Shaft for a belt-drive spindle motor, 3,000 a year. Stations are in mm from the motor's mounting face, positive to the rear.

- Pulley: 42 k6 seat, −94 to −12; key 12 × 8 × 70; drawn on by an M16 screw.
- Coolant slinger: 46 bore, shrunk on, −10 to 2.
- Lock nut M50 × 1.5, 2 to 16. It clamps the inner ring of a 6310 bearing, 16 to 43.
- Rotor core: 56 bore, 119 to 349, shrunk on from the rear; it passes on all the torque.
- 6209 bearing: 405 to 424.
- Encoder ring: 25 bore, 440 to 450. A balance ring behind it has a 25 socket, 3.5 deep, and is held by an M6 screw.
- Belt pull: 4,000 N at −53.
- Torque: 230 N m for seconds, in both directions.
- Speed: up to 8,000 rpm.

Every seat must run true at 8,000 rpm under a heavy belt pull. I turn the shaft from tempered 42CrMo4 bar, mill the keyway and grind the seats in one holding. The 60° countersinks at both end threads serve as centres.

**Order of diameters.** A 62 mm collar stops the front bearing at 43 and the core at 119. From there the steps fall towards both ends, so each piece reaches its seat without passing a larger one.

**Strength.** The bearings are 385 mm apart, so the front one carries 4,000 × 467.5 / 385 = 4.86 kN. At the 49.4 mm grinding groove behind its seat the moment is 4,000 × 93.5 − 4,860 × 11 = 321,000 N mm. Over 11,800 mm³ that is 27 MPa.

**Fits.** The core's seat is 0.07 mm over size and the slinger's 0.05 mm, for their shrink fits. The keyway is 11.96 mm wide, because a loose key would hammer as the torque reverses. A 47.6 mm relief lets the nut's thread run out before the bearing.

The part in build123d (millimetres):

```python
"""Shaft."""

import math
from build123d import *

PITCH = {2.5: 0.45, 3: 0.5, 4: 0.7, 5: 0.8, 6: 1, 8: 1.25, 10: 1.5, 12: 1.75, 16: 2}
TIP_Y = -94
SHOULDER_Y = -12
NUT_Y = 2
BEARING_Y = 16
STATOR_Y = 113
STATOR_END = 355
REAR_BEARING_Y = 405
ENCODER_Y = 440
SHAFT_END = 453
FRONT_BEARING, REAR_BEARING = (50, 110, 27, 69.2), (45, 85, 19, 57.8)
SHAFT_D, END_THREAD = 42, (16, 36, 42)
KEY_L, KEY_W, KEY_H, KEY_DEPTH = 70, 12, 8, 5
KEYWAY_W = KEY_W - 0.04  # P9, as the torque reverses
KEY_Y = (TIP_Y + SHOULDER_Y) / 2
SLINGER_BORE, COLLAR_D, CORE_BORE, REAR_COLLAR_D, ENCODER_BORE = 46, 62, 56, 53, 25
RELIEF_W, RELIEF_D, UNDERCUT, CENTRE, REAR_THREAD = 2.5, 47.6, 0.3, 1.6, (6, 15, 19)
REGISTER = 6
CORE_Y, CORE_END = STATOR_Y + REGISTER, STATOR_END - REGISTER
UP = (Align.CENTER, Align.CENTER, Align.MIN)
DOWN = (Align.CENTER, Align.CENTER, Align.MAX)
CUT = Mode.SUBTRACT


def revolved(*points):
    """A solid of revolution about z, from (radius, z) corners; a third number rounds the corner."""
    section = Face(Wire.make_polygon([(r, 0, z) for r, z, *_ in points]))
    for r, z, radius in (p for p in points if len(p) == 3):
        section = section.fillet_2d(radius, [section.vertices().sort_by_distance((r, 0, z))[0]])
    return Solid.revolve(section, 360, Axis.Z)


def tapped(d, thread, drilled):
    """A blind tapped hole that goes down from z = 0."""
    core = round(d - PITCH[d], 1) / 2
    return revolved((0, 0), (d / 2, 0), (d / 2, -thread), (core, -thread), (core, -drilled), (0, -drilled - 0.6 * core))


SHAFT_STEPS = [(SHAFT_D, TIP_Y, SHOULDER_Y, 0.01), (SLINGER_BORE, SHOULDER_Y, NUT_Y, 0.05), (FRONT_BEARING[0], NUT_Y, BEARING_Y - RELIEF_W, None),
               (RELIEF_D, BEARING_Y - RELIEF_W, BEARING_Y, None), (FRONT_BEARING[0], BEARING_Y, BEARING_Y + FRONT_BEARING[2], 0.01),
               (COLLAR_D, BEARING_Y + FRONT_BEARING[2], CORE_Y, None), (CORE_BORE, CORE_Y, CORE_END, 0.07), (REAR_COLLAR_D, CORE_END, REAR_BEARING_Y, None),
               (REAR_BEARING[0], REAR_BEARING_Y, ENCODER_Y, 0.01), (ENCODER_BORE, ENCODER_Y, SHAFT_END, -0.02)]
UNDERCUTS = [(FRONT_BEARING[0], BEARING_Y + FRONT_BEARING[2] - RELIEF_W), (CORE_BORE, CORE_Y), (REAR_BEARING[0], REAR_BEARING_Y), (ENCODER_BORE, ENCODER_Y)]
LEAD_INS = {TIP_Y: 1, SHOULDER_Y: 0.5, NUT_Y: 1, CORE_END: 1, ENCODER_Y: 1, SHAFT_END: 1}

with BuildPart() as shaft:
    for d, start, end, over in SHAFT_STEPS:
        with Locations((0, 0, start)):
            Cylinder((d + (over or 0)) / 2, end - start, align=UP)
    for z, size in LEAD_INS.items():
        chamfer(shaft.edges().filter_by_position(Axis.Z, z, z).sort_by(SortBy.RADIUS)[-1], size)
    for d, z in UNDERCUTS:
        add(revolved((d / 2 - UNDERCUT, z), (d, z), (d, z + RELIEF_W), (d / 2 - UNDERCUT, z + RELIEF_W)), mode=CUT)
    for place, thread in ((Pos(0, 0, TIP_Y) * Rot(180, 0, 0), END_THREAD), (Pos(0, 0, SHAFT_END), REAR_THREAD)):
        mouth = thread[0] / 2 + CENTRE  # centre holes, 60 degrees
        with Locations(place):
            add(tapped(*thread), mode=CUT)
            Cone(0, mouth, mouth * math.sqrt(3), align=DOWN, mode=CUT)
    with BuildSketch(Plane.YZ.offset(SHAFT_D / 2 - KEY_DEPTH)):
        with Locations((0, KEY_Y)):
            SlotOverall(KEY_L, KEYWAY_W, rotation=90)
    extrude(amount=KEY_H, mode=CUT)

result = shaft.part
```
